- Link two legs of a loaded plant stand at the foot, and pass their load to two swivel casters.
- Positions are from mid-length, from the legs' outer faces and from the legs' feet.
- Legs: 40 mm square tubes, open below, centred at ±392.5 mm. The lower edge of the outer face has a 5 mm bevel, to clear a bend. Each has an M8 bolt through its outer face, 25 mm up. Rain runs down inside them and must get out.
- Casters: M12 stems, 35 mm long, at ±356 mm and 22.5 mm in. Each has a 22 mm hexagon shoulder that bears from below. The thread is a weld nut, 19 mm across flats, with a 14.8 mm pilot for a 15 mm hole.
- Each caster pushes up with as much as 1,140 N. Its wheel trails the stem by 32 mm and can point any way.
- Daily watering, all year outdoors.
- Quantity: 20,000 a year.

Each caster stands 36.5 mm along from its leg's centre, and its wheel can trail another 32 mm toward mid-length, so 1,140 N puts as much as 78 N m into the rail. A flat strip 47 mm wide and 4 mm thick, less the 15 mm pilot hole, would see over 900 MPa. Folding up a 45 mm flange on the outside brings the whole section to about 41 MPa, or about 50 MPa if it is free to bow sideways, and gives the M8 bolts a face to clamp. Local bending of the flat flange from the trailing wheel still has to be tested.

The rail is 4 mm S355 strip, pierced and cropped, then folded to a 4 mm inside radius. The 47 mm flange reaches 3 mm past the leg, and the caster's shoulder bears wholly on its flat. Length is 825 mm, flush with the legs' outer faces.

The upright flange has 9 mm holes for the M8 bolts. A 12 mm hole under each leg's bore lets the rain out. Zinc and powder go on after the nuts are welded.

The part in CadQuery (millimetres):

```python
"""Lower rail. x runs along it from mid-length; the legs' outer faces lie at y = 4 and their feet at z = 4.

RAIL_Z and TIE_Z count from the floor, STEM_X from the middle of the stand.
"""

import cadquery as cq

FRAME = 830  # the stand's width, over the gussets: plates on the legs' outer faces
RAIL_Z = 145
LEG = 40
M8_HOLE = 9
GUSSET_T = 2.5
INSIDE = FRAME / 2 - GUSSET_T  # middle of the stand to the legs' outer faces
RAIL_W, RAIL_H, RAIL_T, RAIL_R, RAIL_L = 47, 45, 4, 4, 2 * INSIDE
LEG_XY = INSIDE - LEG / 2
DRAIN_D, DRAIN_Y = 12, 398  # in the rail under each leg, clear of the caster's head
TIE_Z = 174
STEM_X, STEM_Y = 390, 356
PILOT_HOLE = 15


def folded_bar(width, height, t, r, length):
    """An L with its heel at the origin."""
    return (
        cq.Workplane("YZ")
        .polyline([(0, 0), (width, 0), (width, t), (t, t), (t, height), (0, height)])
        .close()
        .extrude(length / 2, both=True)
        .edges(cq.selectors.NearestToPointSelector((0, t, t)))
        .fillet(r)
        .edges(cq.selectors.NearestToPointSelector((0, 0, 0)))
        .fillet(r + t)
    )


def hole_pair(x, from_heel):
    return [(-x, from_heel), (x, from_heel)]


result = (
    folded_bar(RAIL_W, RAIL_H, RAIL_T, RAIL_R, RAIL_L)
    .copyWorkplane(cq.Workplane("XY", origin=(0, 0, RAIL_T)))
    .pushPoints(hole_pair(STEM_Y, INSIDE + RAIL_T - STEM_X))
    .hole(PILOT_HOLE)
    .copyWorkplane(cq.Workplane("XY", origin=(0, 0, RAIL_T)))
    .pushPoints(hole_pair(DRAIN_Y, RAIL_T + LEG / 2))
    .hole(DRAIN_D)
    .copyWorkplane(cq.Workplane("XZ"))
    .pushPoints(hole_pair(LEG_XY, TIE_Z - RAIL_Z))
    .hole(M8_HOLE)
)
```
